Two curled cords leave the top of a robot's cast base through M16 × 1.5 nylon glands, and students will pull on them. We need the plate that holds both glands, 600 a year: from its middle the glands stand 19 mm to either side over 17 mm clearance holes in the casting, M3 threads wait 35 mm to either side, and each gland has a hexagon 19 mm across its flats that a spanner must turn above the plate.

If the tapped hole for a gland is ever spoilt, I want to lose a small plate and not a machined casting. So the M16 threads go in a separate piece, laser cut from 5052 and then tapped in a jig.

At 4.76 mm thick it gives each gland about three turns of thread. The rest of the gland's thread hangs free in the clearance hole below.

The outline is a plain slot shape, 80 × 27 mm. A 19 mm hexagon measures 21.9 mm over its corners, so the plate still shows 2.5 mm beyond it on each side. The M3 screws are countersunk, which keeps their heads out of the spanner's way; between a gland's corner and the nearest head there is 1.7 mm. The edges are tumbled and the plate is painted.

The part in FreeCAD (millimetres):

```python
"""Gland plate."""

import FreeCAD as App
import Part
from FreeCAD import Vector

PLATE_3_16 = 4.76
GLAND_Y = 19
GLAND_PLATE = (80, 27)
GLAND_SCREW_Y = 35


def drill(solid, y, d, head=None):
    """A through hole at y on the centre line, with a 90 degree countersink of diameter head."""
    r = d / 2
    solid = solid.cut(Part.makeCylinder(r, PLATE_3_16 + 2, Vector(0, y, -1)))
    if head:
        rim = head / 2
        depth = rim - r
        solid = solid.cut(Part.makeCone(r, rim, depth, Vector(0, y, PLATE_3_16 - depth)))
    return solid


length, width = GLAND_PLATE
r = width / 2
y = length / 2 - r
outline = Part.Wire([
    Part.LineSegment(Vector(r, -y, 0), Vector(r, y, 0)).toShape(),
    Part.Arc(Vector(r, y, 0), Vector(0, y + r, 0), Vector(-r, y, 0)).toShape(),
    Part.LineSegment(Vector(-r, y, 0), Vector(-r, -y, 0)).toShape(),
    Part.Arc(Vector(-r, -y, 0), Vector(0, -y - r, 0), Vector(r, -y, 0)).toShape(),
])
plate = Part.Face(outline).extrude(Vector(0, 0, PLATE_3_16))

for side in (-1, 1):
    plate = drill(plate, side * GLAND_Y, 16)
    plate = drill(plate, side * GLAND_SCREW_Y, 3.4, head=6.7)

result = plate
Part.show(result)
```
